- Seals a flat lid on the open end of a small aluminium connection box, against dust and coolant spray (IP65).
- Datum: centre of the box's end face, which is 130 × 150 mm outside with 7 mm corner radii.
- The walls are 9 mm thick on the two 150 mm sides and 4 mm on the two 130 mm sides. Each corner has a 13 mm square boss.
- Four M5 screws pass at (±58, ±68). Lid: 3 mm sheet.
- Lids come off for service and go back on the same seal.
- 1,200 a year.

The end face is narrow: two of its sides are only 4 mm wide. A cord would need a groove that such a wall can't hold, so I use a flat gasket that covers the whole face.

EPDM stands weather and oil-free coolant, though an oily emulsion would swell it, and springs back after the lid has been off. The sheet is soft closed-cell sponge, 2 mm thick and pressed to 1.2 mm. Solid rubber would be too stiff. A 1.5 mm sheet of it, pressed to 1.2 mm, is squeezed by 20%, enough to fill the saw and mill marks, but the lid can't hold it so between screws that stand 136 mm apart. Solid rubber of 60 Shore A needs some 0.7 N/mm² for 20%, which is 6 N per mm along each 9 mm side. That would bow a 3 mm aluminium lid by over 2 mm, and the squeeze is only 0.3 mm.

So a solid gasket would leak halfway along the sides and miss IP65. The sponge can't be left thicker than 1.2 mm under the lid: the robot's motor box stands 7 mm from the end face, and 1.2 mm of gasket, 3 mm of lid and 2.8 mm of screw head fill that. At about 0.07 N/mm² the sponge bows the lid by only 0.3 mm, which leaves 0.5 mm of squeeze. The screws are turned one full turn past first touch, so that they don't crush the corners, and are held by thread-locking compound. Sponge takes some set, but the turn counts from first touch, so a used gasket is squeezed by the same 0.8 mm.

The screw holes are 5.5 mm and lie within the corner bosses, with at least 3 mm of rubber left all round, so the holes are sealed too. The closed frame has no joints to leak. At 1,200 a year a steel-rule die pays for itself quickly and cuts outline and holes in one stroke.

CAD program (CadQuery, mm):

```python
"""Lid gasket. The origin is the centre of its upper face; its underside lies on the box's end face."""

import cadquery as cq

CLEAR = {3: 3.4, 4: 4.5, 5: 5.5, 6: 6.6, 8: 9, 10: 11, 12: 13.5, 16: 17.5, 20: 22, 24: 25}


def corners(x, y):
    return [(x, y), (-x, y), (-x, -y), (x, -y)]


BOX_X = 130
BOX_Y = 150
BOX_WALL = 4
BOX_FACE = 9
GASKET_T = 2  # free; soft closed-cell EPDM sponge, which the lid presses to 1.2
LID_SPOTS = corners(BOX_X / 2 - 7, BOX_Y / 2 - 7)


def box_inside(depth):
    """A box's inside, with its corners rounded: round a screw boss at each."""
    x, y, boss = BOX_X / 2, BOX_Y / 2, 13
    wide = cq.Workplane("XY").rect(2 * (x - BOX_FACE), 2 * (y - boss)).extrude(-depth)
    long = cq.Workplane("XY").rect(2 * (x - boss), 2 * (y - BOX_WALL)).extrude(-depth)
    return (
        wide.union(long)
        .edges("|Z and (not (>X or <X or >Y or <Y))")
        .fillet(1.5)
        .edges("|Z and (>X or <X or >Y or <Y)")
        .fillet(2)
    )


def box_section(depth):
    """The extrusion that the connection boxes are cut from."""
    outside = cq.Workplane("XY").rect(BOX_X, BOX_Y).extrude(-depth).edges("|Z").fillet(7)
    return outside.cut(box_inside(depth))


result = (
    box_section(GASKET_T)
    .faces(">Z")
    .workplane(origin=(0, 0, 0))
    .pushPoints(LID_SPOTS)
    .hole(CLEAR[5])
)
```
